- Joins a hydraulic cylinder's eye to a pair of welded lugs. One is needed at each end of the cylinder that moves a truck's mast out and in; 240 a year.
- Lugs: 15 mm thick, 30 mm apart, bored 25 mm in line.
- Eye: 29 mm wide, bored 25 mm.
- Force: up to 7.5 kN, in both directions, at every pallet. The eye swivels only slightly.
- The pin goes in from one side, and a technician must be able to take it out with hand tools.
- It must not work its way out. Indoors, with some oil and dust.

A plain headed pin with a circlip does this job, and pliers are enough to remove it. I turn it from C45 bar, 24.8 mm in diameter, so it slides through all three 25 mm bores by hand.

It is loaded in two shear planes: 7.5 kN / (2 x 483 mm²) is 8 MPa. Bending between lugs and eye is the larger figure, about 57 Nm on 1497 mm³, or 38 MPa. That is low for C45, which suits a force that reverses at every pallet.

The head is 32 mm across and 5 thick, and stops against the first lug. From there to the groove are 60.4 mm, against 60 over both lugs, so the circlip isn't squeezed. The groove, 23.9 in diameter and 1.3 wide, takes a standard DIN 471 ring for 25 mm. A bevel at the end helps the pin to find the second lug.

CAD program (FreeCAD, mm):

```python
"""Clevis pin. Head on z = 0, groove to DIN 471"""

import FreeCAD as App
import Part
from FreeCAD import Vector

LUG_T = 15
LUG_GAP = 30
PIN_D = 25


def turned(*profile):
    """Revolves (radius, height) points about the z axis."""
    points = [Vector(x, 0, z) for x, z in profile]
    section = Part.Face(Part.makePolygon(points + points[:1]))
    return section.revolve(Vector(0, 0, 0), Vector(0, 0, 1), 360)


r, grip = PIN_D / 2 - 0.1, LUG_GAP + 2 * LUG_T + 0.4
part = turned((0, 5), (15, 5), (16, 4), (16, 0), (r, 0), (r, -grip), (11.95, -grip), (11.95, -grip - 1.3), (r, -grip - 1.3), (r, -grip - 5), (r - 1, -grip - 6), (0, -grip - 6))

result = part
Part.show(result)
```
